A self-adhesive time label, 40 by 19 by 0.6 mm, has to be held beside a valve on a solvent bottle, swivel to face the reader, and come off by hand. It goes on the valve's upright stem, 8 mm across, which has a collar 9.4 mm across and 0.9 mm thick; from the collar's middle the stem is free for 11 mm down and 5 mm up, and above that the valve widens to 10.9 mm radius. The label's start button, 12.4 mm across, stands 0.75 mm above its back, must be guarded from flat knocks, and is pressed once with about 25 N; 20,000 carriers a year are thrown away with their valves after six months at room temperature.

Being springy and cheap, PP lets one moulding be both clip and frame. Two C-clips grip the stem above and below the collar. The 1.2 mm slot between them holds the height with 0.15 mm of play each way.

Their free bore is 7.7 mm, so on the 8 mm stem they press lightly and the label stays where it is turned. The mouth is 6.8 mm, so each finger spreads 0.6 mm going on, helped by a flared lead-in. The fingers taper from about 1.45 mm at the root to 1.15 mm at the tip, which spreads the bending.

The paddle is 2.8 mm thick with a recess on each face and a 1.3 mm web between. The front recess is 0.75 mm deep, so its border stands level with the button. A finger behind the web takes the 25 N; pressed from the front alone, the carrier just swivels away.

The mould parts in the paddle's middle plane, with a side pin through the clips.

The model, in CadQuery:

```python
"""Label carrier."""

from math import radians, sqrt, tan
import cadquery as cq

COLLAR_D = 9.4
CLIP_D, CLIP_AT, CLIP_H, CLIP_SLOT, CLIP_MOUTH = 10.2, 0.4, 8.2, 1.2, 6.8  # set toward the arm, so the fingers thicken to their roots
CLIP_BORE, CLIP_SET = 7.7, 0.2  # the free bore is smaller than the stem, so the fingers press
CLIP_LIP, CLIP_LIP_T, CLIP_LEAD = 1.6, 0.8, 25
ARM_T, ARM_X = 2, 9.4
PADDLE_X, PADDLE_H, PADDLE_T, PADDLE_R, WEB_T = (12.4, 55.4), 21.8, 2.8, 3.2, 1.3
LABEL_X = 33.7
LABEL_W = 40
LABEL_H = 19
LABEL_R = 2
LABEL_GAP = 0.25


def clip_mouth(length, wall=0):
    """The clips' lead-in, from the end of their bore outward; with wall, the outside of its lips."""
    x, y = CLIP_SET - sqrt(CLIP_BORE**2 - CLIP_MOUTH**2) / 2, CLIP_MOUTH / 2 + wall
    flare = y + length * tan(radians(CLIP_LEAD))
    return [(x, -y), (x, y), (x - length, flare), (x - length, -flare)]


def clip_opening():
    """The room for the stem in the clips, and their mouth."""
    return (
        cq.Workplane("XY", origin=(0, 0, -CLIP_H))
        .moveTo(CLIP_SET, 0)
        .circle(CLIP_BORE / 2)
        .extrude(2 * CLIP_H)
        .polyline(clip_mouth(CLIP_LIP + 2))
        .close()
        .extrude(2 * CLIP_H)
    )


near, far = PADDLE_X
half = [(0, CLIP_H / 2), (ARM_X, CLIP_H / 2), (near + 0.9, PADDLE_H / 2), (far, PADDLE_H / 2)]
plan = [(0, ARM_T / 2), (ARM_X, ARM_T / 2), (near, PADDLE_T / 2), (far + 1, PADDLE_T / 2)]

carrier = (
    cq.Workplane("XZ", origin=(0, PADDLE_T / 2, 0))
    .polyline([(x, -z) for x, z in half] + half[::-1])
    .close()
    .extrude(PADDLE_T)
    .edges("|Y")
    .filter(lambda e: 1 < e.Center().x < near)
    .fillet(0.8)
    .edges("|Y")
    .filter(lambda e: e.Center().x > near)
    .fillet(PADDLE_R)
    .faces("<Y or >Y")
    .edges()
    .fillet(0.4)
)
profile = (
    cq.Workplane("XY", origin=(0, 0, -PADDLE_H))
    .polyline([(x, -y) for x, y in plan] + plan[::-1])
    .close()
    .extrude(2 * PADDLE_H)
)
carrier = carrier.intersect(profile)

# label in front; date field behind
label = (
    cq.Workplane("XZ", origin=(LABEL_X, -WEB_T / 2, 0))
    .rect(LABEL_W + 2 * LABEL_GAP, LABEL_H + 2 * LABEL_GAP)
    .extrude((PADDLE_T - WEB_T) / 2)
    .edges("|Y")
    .fillet(LABEL_R + LABEL_GAP)
    .faces(">Y")
    .edges()
    .fillet(0.25)
)
carrier = carrier.cut(label).cut(label.mirror("XZ"))

clip = (
    cq.Workplane("XY", origin=(0, 0, -CLIP_H / 2))
    .moveTo(CLIP_AT, 0)
    .circle(CLIP_D / 2)
    .extrude(CLIP_H)
    .polyline(clip_mouth(CLIP_LIP, CLIP_LIP_T))
    .close()
    .extrude(CLIP_H)
)
carrier = (
    carrier.union(clip)
    .edges("|Z")
    .filter(lambda e: abs(e.Center().y) > 0.5 and 0 < e.Center().x < CLIP_AT + CLIP_D / 2)
    .fillet(1.5)
    .cut(clip_opening())
    .cut(cq.Workplane("XY").box(COLLAR_D + 0.8, CLIP_D + 1, CLIP_SLOT))
)

result = carrier
```
